Between the lower body and the chest of our robot is a waist that doesn't turn. You have its rear half. Heights are from the floor, depths backward from the seam with the front half.

The lower shell's top edge starts at height 327 at the seam and rises 18° to the back; inside, it leaves 75 mm to each side of the middle and 63 mm behind. The chest's lower edge starts at 357 and rises 9°, leaving 76 mm to each side and 59 mm behind. The band must reach behind both edges.

The frame offers M3 nuts at depth 34, y = ±45, height 381. The front half is 148 mm wide at 352 and has a lip 1.15 mm thick, 2.5 mm high, from 326 to 389. When the robot is lifted, ribs in the chest steady themselves on the band at height 386, y = 20 to 36 on both sides.

No screw may show. Yearly: 2,000.

Only some 20 to 30 mm of this piece is seen, but it runs from 320 to 392 mm at the seam. The hidden parts tuck behind the lower shell and up into the chest, so no gap opens at either edge.

The height also hides the screws. They sit at 381, above the chest's edge, and disappear when the chest is closed. Each has a well 8 mm wide at its mouth, with a 2 mm floor that lies on the frame's flange. The screw thus pulls plastic against steel and doesn't bend the wall.

The chest's ribs stand 0.4 mm off the skin near these wells, where the band is stiffest. A 2.5 mm wall of grey ABS is enough for that light contact. It is injection moulded and opens toward the seam. A rebate along both edges takes the front half's lip and keeps the skins level.

CAD program (CadQuery, mm):

```python
"""Band rear."""

import math
import cadquery as cq

WALL = 2.5
SEAM = 0.25  # half the shadow gap between two shells
DRAFT = 2  # usual lean of a shell's skin at its seam
LIP, LIP_HIGH, LIP_PLAY = (1.25, 1.4), 2.5, 0.15
WAIST_Z = 327
BAND_REAR = [(318, 74, 62, 2.9), (338, 74, 62, 2.8), (352, 74, 58, 2.8), (372, 70, 54.5, 2.9), (394, 66, 53, 2.9)]
BAND_FRONT = [(304, 74, 65, 2.3), (352, 74, 65, 2.3), (372, 70, 63, 2.4), (394, 66, 60, 2.6)]
BAND_WELL = (45, 381, 8)
WELL_FLOOR = 2
WELL_D = 6.4
UPRIGHT_X = 34


def tan(degrees):
    return math.tan(math.radians(degrees))


def last_up_to(values, x):
    """The index of the last of these rising values that is not above x."""
    return sum(v <= x for v in values) - 1


def running(lengths):
    """The distance run at the start and after each length."""
    run = [0]
    for length in lengths:
        run.append(run[-1] + length)
    return run


def row_at(rows, x):
    """The row at x, on curves that pass through the given rows and never overshoot them."""
    steps = [b[0] - a[0] for a, b in zip(rows, rows[1:])]
    rates = [[(v - u) / h for u, v in zip(a, b)] for a, b, h in zip(rows, rows[1:], steps)]
    slopes = [rates[0], *([2 * p * q / (p + q) if p * q > 0 else 0 for p, q in zip(a, b)] for a, b in zip(rates, rates[1:])), rates[-1]]
    k = min(max(last_up_to([r[0] for r in rows], x), 0), len(steps) - 1)
    t, h = (x - rows[k][0]) / steps[k], steps[k]
    return [(1 + 2 * t) * (1 - t) ** 2 * a + t * (1 - t) ** 2 * h * p + t * t * (3 - 2 * t) * b + t * t * (t - 1) * h * q for a, b, p, q in zip(rows[k], rows[k + 1], slopes[k], slopes[k + 1])]


def even(rows, count):
    """Rows at even steps along the skin."""
    fine = [row_at(rows, rows[0][0] + (rows[-1][0] - rows[0][0]) * k / 200) for k in range(201)]
    run = running(math.hypot(b[0] - a[0], max(abs(v - u) for u, v in zip(a[1:4], b[1:4]))) for a, b in zip(fine, fine[1:]))
    return [row_at(rows, row_at([(s, r[0]) for s, r in zip(run, fine)], run[-1] * k / (count - 1))[1]) for k in range(count)]


def quarter(half, high, full, lean=0.0, steps=8):
    """Points at even steps on a quarter outline from (half, 0) to (0, high). Its flank leans in by lean."""
    turns = [(1 - math.cos(k * math.pi / 120)) * math.pi / 4 for k in range(121)]
    rise = [math.sin(t) ** (2 / full) for t in turns]
    fine = [((half - min(lean * abs(high), half / 2) * r * (1 - r ** 4 / 5)) * max(math.cos(t), 0) ** (2 / full), high * r) for t, r in zip(turns, rise)]
    run = running(math.dist(a, b) for a, b in zip(fine, fine[1:]))
    spots = [(last_up_to(run, s := run[-1] * k / steps), s) for k in range(1, steps)]
    return [fine[0], *(tuple(a + (b - a) * (s - run[i]) / (run[i + 1] - run[i]) for a, b in zip(fine[i], fine[i + 1])) for i, s in spots), (0, high)]


def slope(line, k):
    """The direction of a line of points at its point k."""
    if k == 0:
        return line[1] * 4 - line[0] * 3 - line[2]
    if k == len(line) - 1:
        return line[-1] * 3 - line[-2] * 4 + line[-3]
    return line[k + 1] - line[k - 1]


def skin(net, wall):
    """A smooth solid through rows of points, less a wall. The rows are arches closed by a line, stacked along z."""
    count, wires = len(net[0]), []
    mid_row = net[len(net) // 2]
    middle = sum(mid_row, cq.Vector()) * (1 / count)

    def normal(i, j):
        return slope([row[j] for row in net], i).cross(slope(net[i], j)).normalized()

    inward = wall * math.copysign(1, normal(len(net) // 2, count // 2).dot(middle - mid_row[count // 2]))
    for i, row in enumerate(net):
        points = [p + normal(i, j) * inward for j, p in enumerate(row)]
        if i in (0, len(net) - 1):
            mean = sum(p.z for p in points) / count
            points = [cq.Vector(p.x, p.y, mean) for p in points]
        wires.append(cq.Wire.assembleEdges([
            cq.Edge.makeSpline(points, parameters=list(range(count))),
            cq.Edge.makeLine(points[-1], points[0]),
        ]))
    return cq.Solid.makeLoft(wires)


def half_body(rows, wall=0.0, count=10, lean=DRAFT):
    """The part of an upright body that lies on the +x side of the seam. In the rear half, +x points backward."""
    net = []
    for z, half, deep, full in even(rows, count):
        arch = quarter(half, deep + 1.5, full, tan(lean))
        net.append([cq.Vector(x - 1.5, y, z) for y, x in arch] + [cq.Vector(x - 1.5, -y, z) for y, x in arch[-2::-1]])
    room = cq.Workplane("XY").box(400 - SEAM, 800, 1000, centered=False).translate((SEAM, -400, -100))
    return cq.Workplane(obj=skin(net, wall)).intersect(room)


def ramp(z, degrees, way):
    """All that lies above (way 1) or below (-1) a plane that rises from height z at the seam."""
    return (
        cq.Workplane("XZ")
        .polyline([(-20, z - 20 * tan(degrees)), (260, z + 260 * tan(degrees)), (260, z + way * 300), (-20, z + way * 300)])
        .close()
        .extrude(260, both=True)
    )


X = cq.Vector(1, 0, 0)


def depth(body, y, z):
    """How far a skin lies from its seam."""
    line = cq.Edge.makeLine(cq.Vector(0, y, z), cq.Vector(300, y, z))
    return max(v.X for v in line.intersect(body.val()).Vertices())


def well(body, y, z, mouth, floor, wall=0.0):
    """A screw's well from its floor out through the skin, or with a wall the tube round it."""
    deep = depth(body, y, z) - floor
    rate = min((mouth - WELL_D) / deep, 0.16)
    start = floor - WELL_FLOOR * bool(wall)
    d0 = mouth - rate * (floor + deep - start) + 2 * wall
    d1 = mouth + rate * 22 + 2 * wall
    return cq.Workplane(obj=cq.Solid.makeCone(d0 / 2, d1 / 2, floor + deep + 22 - start, cq.Vector(start, y, z), X))


def strip(spots, near, far):
    """The outline of a strip that runs from near to far inside a line of (point, inward)."""
    a, b = ([point + inward * by for point, inward in spots] for by in (near, far))
    return cq.Wire.assembleEdges([
        cq.Edge.makeSpline(a),
        cq.Edge.makeLine(a[-1], b[-1]),
        cq.Edge.makeSpline(b[::-1]),
        cq.Edge.makeLine(b[0], a[0]),
    ])


def seam_runs(body, low, high):
    """The stretches of a skin's seam that lie between these heights, as lines of (point, inward)."""
    runs = []
    for side, pick in ((1, ">Y"), (-1, "<Y")):
        edge = body.faces("<X").edges(pick).val()
        long = edge.Length()
        rising = edge.positionAt(0).z < edge.positionAt(1).z
        way = -side if rising else side

        # steps run down the +y side and up the -y side
        def at(s):
            return s / long if way > 0 else 1 - s / long

        steps = [s for s in range(2, int(long) - 1) if low < edge.positionAt(at(s)).z < high]
        start, run, count = steps[0], steps[-1] - steps[0], len(steps) // 6 + 2
        spots = [at(start + run * k / count) for k in range(count + 1)]
        runs.append([(edge.positionAt(t), edge.tangentAt(t).cross(X) * way) for t in spots])
    return runs


def rebates(body, low, high):
    """The room for the lips of the other half, which is turned round."""
    root, tip = (v - LIP_PLAY for v in LIP)
    runs = [[[cq.Vector(v.x, -v.y, v.z) for v in spot] for spot in run] for run in seam_runs(body, low, high)]
    return [
        cq.Workplane(obj=cq.Solid.makeLoft([
            strip(run, root, 3.4).translate(X * -SEAM),
            strip(run, tip, 3.8).translate(X * (LIP_HIGH - SEAM)),
        ]))
        for run in runs
    ]


BAND_LIPS = (WAIST_Z - 1, BAND_WELL[1] + 8)

body = half_body(BAND_REAR)
room = half_body(BAND_REAR, WALL)
well_y, well_z, mouth = BAND_WELL

outside = body.cut(ramp(BAND_REAR[0][0] + 2, 3, -1)).cut(ramp(BAND_REAR[-1][0] - 2, -3, 1))
for y in (well_y, -well_y):
    spot = (y, well_z, mouth, UPRIGHT_X + WELL_FLOOR)
    outside = outside.cut(well(body, *spot))
    room = room.cut(well(body, *spot, 1.7))

result = outside.cut(room)

# screw holes through the floors of the wells
result = result.cut(
    cq.Workplane("YZ", origin=(UPRIGHT_X - 1, 0, 0))
    .pushPoints([(well_y, well_z), (-well_y, well_z)])
    .circle(3.6 / 2)
    .extrude(WELL_FLOOR + 2)
)

for rebate in rebates(half_body(BAND_FRONT), *BAND_LIPS):
    result = result.cut(rebate)
```
